This disc braces the gate of a vacuum valve. Rollers push it 2 mm outward onto a fixed ring of 250 to 265 mm diameter, and it then returns. Depths are from the gate's middle plane, heights from the disc's centre.

- Inner face at 5.2 mm in travel; outer face at 18.2 mm when spread.
- 16 hardened rollers, 8 × 20 mm, axes horizontal, on a 216 mm circle at 20° steps from 10°, with none at top and bottom. Their outer sides stay at 8 mm. The circle's centre moves from 10 mm above the disc's centre down onto it.
- Spread load: 9.5 kN. The final push must need little force.
- 8 mm guide pins at ±60 mm, reaching 12 mm deep.
- Spring cups at ±25 mm: body 21.8, rim 27.6 × 2 mm, flush outside.
- When spread, a link eye of 9 mm radius stands at +141 mm, with its pin reaching 12.5 mm deep.
- With the disc on the ring, the valve's inside must stay open to the port within the ring.
- Ultra-high vacuum; no hardening available. 300 a year.

Without hardening, the contact stress decides. Each roller carries 9,500/16 = 594 N over about 19.4 mm, which gives roughly 510 MPa on soft 304. With a yield strength of about 205 MPa, that steel starts to yield under a roller at about 1.8 × 205 = 370 MPa, so the lands will bed in. That is for a standing load; how far they bed in has to be checked by test.

The disc is 270 mm across, to cover the ring, and 11 mm thick. Sixteen pockets in its inner face shape the movement. Each is 2.8 mm deep where the roller rests and 0.8 mm at its level land, which makes the 2 mm. The slope is steep at first, then eases to a 3.5° wedge for low force at the end.

The 8.2 mm pin holes are 7.5 mm deep and let the disc slide. Counterbored holes take the cups, and a notch 5.5 mm deep in the upper edge clears the link and its pin. A 40 mm hole pierces the lower part, so that the valve's inside is pumped through the port and traps no air.

A faced blank is milled while held by a spare rim, which is turned off last. Equal pocket depth shares the load.

The part in CadQuery (millimetres):

```python
"""Support plate. y is up from the disc's centre; z = 0 is its inner face, and the outer face lies at z = -11."""

from math import cos, radians, sin, tan
import cadquery as cq

GAP = 0.2
GATE_D, EYE_D, EYE_AT = 270, 40, -102
OVERRUN = 10
GATE_T, DRIVER_T, SPREAD = 11, 10, 2
RAMP_L, WEDGE_L, WEDGE_ANGLE, CREST_R = 9, 3.5, 3.5, 30  # a ramp takes up the clearance steeply, and squeezes on its wedge
PLATE_Y = DRIVER_T / 2 + GAP
ROLLER_D, ROLLER_L, ROLLER_CIRCLE, ROLLER_PITCH = 8, 20, 216, 20  # DIN 5402
POCKET_W, POCKET_R, POCKET_DEPTH = ROLLER_L + 1, 5, ROLLER_D - PLATE_Y
NOTCH_D, NOTCH_DEPTH = 22, 5.5  # room for the link's eye and pin when spread
SPINE_W = 40
SPINE_ROOM = OVERRUN + 2
GATE_PINS, GATE_PIN_D, GATE_PIN_DEPTH = [(0, -60), (0, 60)], 8, 7.5
GATE_SPRINGS = [(0, -25), (0, 25)]
CUP_D = 22
CUP_RIM_D = 28
CUP_RIM_T = 2
EAR = 151


def circle_of(d, n, start=0, at=(0, 0)):
    """n places on a circle of diameter d."""
    angles = [radians(start + 360 * i / n) for i in range(n)]
    return [(at[0] + d / 2 * cos(a), at[1] + d / 2 * sin(a)) for a in angles]


ROLLERS = [at for at in circle_of(ROLLER_CIRCLE, 360 // ROLLER_PITCH, ROLLER_PITCH / 2, (0, OVERRUN))
           if abs(at[0]) > SPINE_W / 2]  # concentric with the disc when spread


def ramp():
    """The centre line (y, z) of a pocket, from its level land over wedge and slope to its deep end."""
    angle = radians(WEDGE_ANGLE)
    crest = CREST_R * tan(angle / 2)  # from the corner to either end of its rounding
    return (
        cq.Workplane("YZ")
        .moveTo(-SPINE_ROOM, SPREAD)
        .lineTo(-RAMP_L - crest, SPREAD)
        .tangentArcPoint((-RAMP_L + crest * cos(angle), SPREAD - crest * sin(angle)), relative=False)
        .lineTo(WEDGE_L - RAMP_L, SPREAD - WEDGE_L * tan(angle))
        .tangentArcPoint((0, 0), relative=False)
        .wire()
    )


def gate_plate():
    """A disc with the rollers' pockets in its inner face, at z = 0."""
    path = ramp()
    line = path.val()
    ends = [cq.Plane(origin=line.positionAt(end), xDir=(1, 0, 0), normal=line.tangentAt(end) * way)
            for end, way in ((0, -1), (1, 1))]
    pocket = (
        cq.Workplane(ends[0])
        .slot2D(POCKET_W + 2 * POCKET_R, 2 * POCKET_R)
        .sweep(path, transition="transformed")
    )
    x, r = POCKET_W / 2, POCKET_R
    k = r * sin(radians(45))
    for end in ends:
        cap = (
            cq.Workplane(end)
            .moveTo(-x - r, 0)
            .threePointArc((-x - k, k), (-x, r))
            .lineTo(x, r)
            .threePointArc((x + k, k), (x + r, 0))
            .close()
            .revolve(180, (0, 0, 0), (1, 0, 0))
        )
        pocket = pocket.union(cap)

    p = cq.Workplane("XY").circle(GATE_D / 2).extrude(-GATE_T)
    for x, y in ROLLERS:
        p = p.cut(pocket.translate((x, y, POCKET_R - POCKET_DEPTH)))
    return (
        p.pushPoints(GATE_PINS)
        .hole(GATE_PIN_D + GAP, GATE_PIN_DEPTH)
        .pushPoints([(0, EAR - OVERRUN)])
        .hole(NOTCH_D, NOTCH_DEPTH)
    )


result = (
    gate_plate()
    .pushPoints([(0, EYE_AT)])
    .hole(EYE_D)
    .faces("<Z")
    .workplane(origin=(0, 0, -GATE_T))
    .pushPoints(GATE_SPRINGS)
    .cboreHole(CUP_D, CUP_RIM_D, CUP_RIM_T)
)
```
